Riders turn this knob to set the effort on an exercise cycle.

- It turns an M10 rod by the rod's hexagon head, 16 mm across flats and 6.4 mm high.
- A steel collar, 14 mm across, is screwed up the rod against the knob's underside and secured with liquid thread lock. Knob, rod and collar must act as one piece.
- A separate lid closes the top.
- A flat lever plate lies below. Its upper face crosses the rod's axis 8.5 mm under the knob's underside and is tilted 25.5 degrees to a plane square to the rod. The knob must turn freely above it.
- Hand torque about 1 N m, with sweaty hands.
- 4,000 a year.

The tilted lever shapes the underside. A hand wants about 42 mm to grip, but at 21 mm radius the lever has risen 21 x tan 25.5° = 10 mm, more than the 8.5 mm available. A straight-sided knob would hit it. So the foot is only 23 mm across, where 3 mm remains, and a cone widens to full size 13 mm up.

The rod's head sits in a hexagonal pocket, 16.3 mm across flats, which carries the torque. Under it is a 4 mm floor, clamped between head and collar.

Thread lock cracks some plastics under stress, ABS among them. Glass-filled polyamide bears both the clamp and the liquid, so I mould the knob in PA6-GF30. The outer wall is 2.6 to 2.7 mm and the space round the central boss is cored out, to avoid sink marks. The top is open for the rod and the lid, and the total height is 22 mm.

A smooth rim would be too slippery for sweaty hands. At a friction of about 0.2, a torque of 1 N m at 21 mm radius takes a pinch of 1 / (2 x 0.2 x 0.021) = 119 N between thumb and fingers, more than most riders can give. So the rim has twelve upright ribs, 1.5 mm high, from the top of the cone to the open end. They stand 11 mm apart, less than a fingertip's width, so thumb and fingers always find a flank to push on. That takes 1 / (2 x 0.022) = 23 N on each side.

The ribs make the knob 45 mm across. At their 22.7 mm radius the lever reaches 10.8 - 8.5 = 2.3 mm above the knob's underside, and they start 13 mm up. They widen from 1.6 mm at the cone to 2 mm at the open end, so that the knob leaves the mould. That is at most three quarters of the wall, and any slight sink falls on the inside, under the lid.

The model, in CadQuery:

```python
"""Tension knob."""

import math

import cadquery as cq

KNOB_R = 21
KNOB_FOOT = 11.5
KNOB_CONE = 13
KNOB_H = 22
KNOB_T = 2.5
KNOB_FLOOR, ROD_HEAD = 4, (16, 6.4)
RIBS, RIB_H, RIB_W, RIB_FLARE = 12, 1.5, 1.6, 0.2  # grip ribs, whose sides flare towards the open end as the rim does


def turned(points):
    """A body of revolution about z from its (r, z) corners."""
    return cq.Workplane("XZ").polyline(points).close().revolve(360, (0, 0, 0), (0, 1, 0))


knob = turned([(5.35, 0), (KNOB_FOOT, 0), (KNOB_R, KNOB_CONE), (KNOB_R + 0.2, KNOB_H), (KNOB_R - KNOB_T + 0.05, KNOB_H), (KNOB_R - KNOB_T, KNOB_H - 3),
               (KNOB_R - KNOB_T - 0.2, KNOB_CONE + 0.8), (KNOB_FOOT + 1.5, 6.5), (KNOB_FOOT - 0.2, 6.5), (KNOB_FOOT - 0.4, 11), (5.2, 11)])

across_flats = ROD_HEAD[0] + 0.3
draft = 9 * math.tan(math.radians(0.6))
corner = 1 / math.cos(math.radians(30))  # across corners / across flats
socket = (
    cq.Workplane("XY", origin=(0, 0, KNOB_FLOOR))
    .polygon(6, (across_flats - 2 * draft) * corner)
    .workplane(offset=9)
    .polygon(6, across_flats * corner)  # keys the rod's hexagon head
    .loft(ruled=True)
)

rib = (
    cq.Workplane("XY", origin=(KNOB_R, 0, KNOB_CONE))
    .slot2D(2 * RIB_H, RIB_W)  # its inner half is sunk in the wall
    .workplane(offset=KNOB_H - KNOB_CONE)
    .slot2D(2 * (RIB_H + RIB_FLARE), RIB_W + 2 * RIB_FLARE)
    .loft(ruled=True)
)
for k in range(RIBS):
    knob = knob.union(rib.rotate((0, 0, 0), (0, 0, 1), 360 / RIBS * k))

result = knob.cut(socket)
```
